- Job: carries the pedal end of a rod that locks two castors of a medical cart, and keeps the rod from sliding lengthwise.
- Stands on a horizontal steel base plate, to which it is fixed for good.
- Rod: hexagon, 11 mm across flats, its axis level and 40 mm above the plate. It turns 30° in the lug.
- Two 3 mm cross pins in the rod stand on either side of the lug, with 7 mm clear between them.
- A foot presses the pedal with up to 300 N, 41 mm outboard of the lug. The rod's next support is 132 mm inboard.
- Indoor use, wiped clean.
- 100 a year.

The foot's 300 N levers over the lug: 300 x (132 + 41)/132 = 393 N, straight down into the base plate. That is little for steel, so a flat piece will do, laser cut from 6 mm S235 and welded on by its lower edge.

Six millimetres also suits the pins: it leaves 0.5 mm on each side, enough for paint and free turning, while the rod stays in place.

The rod measures 12.7 mm over its corners, so a plain 13 mm hole lets it turn, as long as both are bare there. A coat of 0.08 mm on lug and rod would take 4 x 0.08 = 0.32 mm, and the play is only 0.3 mm. So the hole is plugged and the rod masked at the lug for painting, and both are greased. A hexagon running on its corners is a rough bearing, but it moves only 30° now and then. The lug is 40 mm wide, which gives the weld its length, and rises 16 mm over the axis, leaving 9.5 mm above the hole. The upper corners are rounded to 14 mm.

The part in CadQuery (millimetres):

```python
"""Brake lug, drawn flat: the origin is the rod's axis, y points up, and the lower edge at y = -40 stands on the base plate.

CASTOR_H (the base plate's underside) and ROD_Z (the rod's axis) are heights over the floor.
"""

import cadquery as cq

CASTOR_H = 100
BASE_T = 10
ROD_Z = 150
TAB_T = 6
BASE_TOP = CASTOR_H + BASE_T


def make_brake_lug():
    bottom = BASE_TOP - ROD_Z
    return (
        cq.Workplane("XY")
        .moveTo(-20, bottom)
        .lineTo(20, bottom)
        .lineTo(20, 2)
        .radiusArc((6, 16), -14)
        .lineTo(-6, 16)
        .radiusArc((-20, 2), -14)
        .close()
        .extrude(TAB_T)
        .cut(cq.Workplane("XY").circle(13 / 2).extrude(TAB_T))
    )


result = make_brake_lug()
```
